- Bolts a vehicle's 2 m lifting mast to its chassis, so that the finished mast can be fitted as a unit.
- Datum: the deck's top, on the centreline.
- Chassis: an upright plate 267 mm tall with M10 threads at y = ±125 and heights 37, 132 and 227 mm. M10 x 20 screws with 20 mm washers come from the mast's side.
- Mast: a steel channel 200 mm wide, its flat 4 mm front wall against this part.
- Load at the joint: 550 N m fore and aft, from the carriage's weight and hard braking in reverse; 360 N m sideways in fast turns.
- Indoors. 400 a year.

The screws stand outside the mast, so the part is a plate that reaches past it on both sides. I make it 290 x 267 mm, as tall as the chassis plate. That puts the holes 20 mm from the side edges and leaves 15 mm between the mast's wall and the washers for a socket.

For the thickness I take the 550 N m over the 190 mm between the outer rows. That is 2.9 kN on two screws, about 1.45 kN each. The lever from screw to mast wall is 25 mm, so 36 N m bends the plate. With 60 mm of width working at 8 mm thickness, the stress is about 57 MPa, comfortable for welded S235.

The middle carries little, so a 150 x 197 mm window takes out 1.8 kg. It leaves a 25 mm band against each side of the mast's front wall, where the two are welded. Holes are 11 mm. The plate is laser cut, stays flat, and is powder coated with the mast.

The model, in build123d:

```python
"""Mast flange. x is the brief's y, and y is the height above the floor, so the deck's top lies at y = 273; z = 0 is the face on the chassis."""

import math
from build123d import *

CUT = Mode.SUBTRACT
CLEAR = {3: 3.4, 4: 4.5, 5: 5.5, 6: 6.6, 8: 9, 10: 11, 12: 13}  # ISO 273 clearance holes
DECK_Z, DECK_T = 267, 6
DECK_TOP = DECK_Z + DECK_T
BACK_TOP = 540
MAST_FLANGE_T = 8
MAST_BOLTS = [(y, z) for y in (-125, 125) for z in (310, 405, 500)]
MAST_HALF = 100


def rounded_path(corners, closed=False):
    """Lines through corners (x, y) or (x, y, radius), with an arc in each corner that has a radius."""
    points, stops = [Vector(c[0], c[1]) for c in corners], []
    for i, (corner, here) in enumerate(zip(corners, points)):
        if len(corner) < 3 or not corner[2]:
            stops.append((here, None, here))
            continue
        back, on = (points[i - 1] - here).normalized(), (points[(i + 1) % len(points)] - here).normalized()
        half = math.acos(back.dot(on)) / 2
        run = corner[2] / math.tan(half)
        stops.append((here + back * run, here + (back + on).normalized() * corner[2] * (1 / math.sin(half) - 1), here + on * run))
    edges = []
    for i, (start, middle, end) in enumerate(stops):
        if middle is not None:
            edges.append(Edge.make_three_point_arc(start, middle, end))
        after = stops[(i + 1) % len(stops)][0]
        if (closed or i < len(stops) - 1) and (after - end).length > 1e-6:
            edges.append(Edge.make_line(end, after))
    return edges


def outline(*corners):
    """The face inside such corners."""
    turn = sum(a[0] * b[1] - a[1] * b[0] for a, b in zip(corners, corners[1:] + corners[:1]))
    return Face(Wire(rounded_path(corners if turn > 0 else corners[::-1], closed=True)))


def oblong(x0, y0, x1, y1, radius=0):
    return outline((x0, y0, radius), (x1, y0, radius), (x1, y1, radius), (x0, y1, radius))


def discs(diameter, centres):
    return Sketch([Face(Wire.make_circle(diameter / 2, Plane((x, y, 0)))) for x, y in centres])


half = MAST_BOLTS[-1][0] + 20
with BuildPart() as flange:
    with BuildSketch():
        add(oblong(-half, DECK_TOP, half, BACK_TOP, 8))
        add(discs(CLEAR[10], MAST_BOLTS), mode=CUT)
        add(oblong(25 - MAST_HALF, DECK_TOP + 35, MAST_HALF - 25, BACK_TOP - 35, 15), mode=CUT)
    extrude(amount=MAST_FLANGE_T)

result = flange.part
```
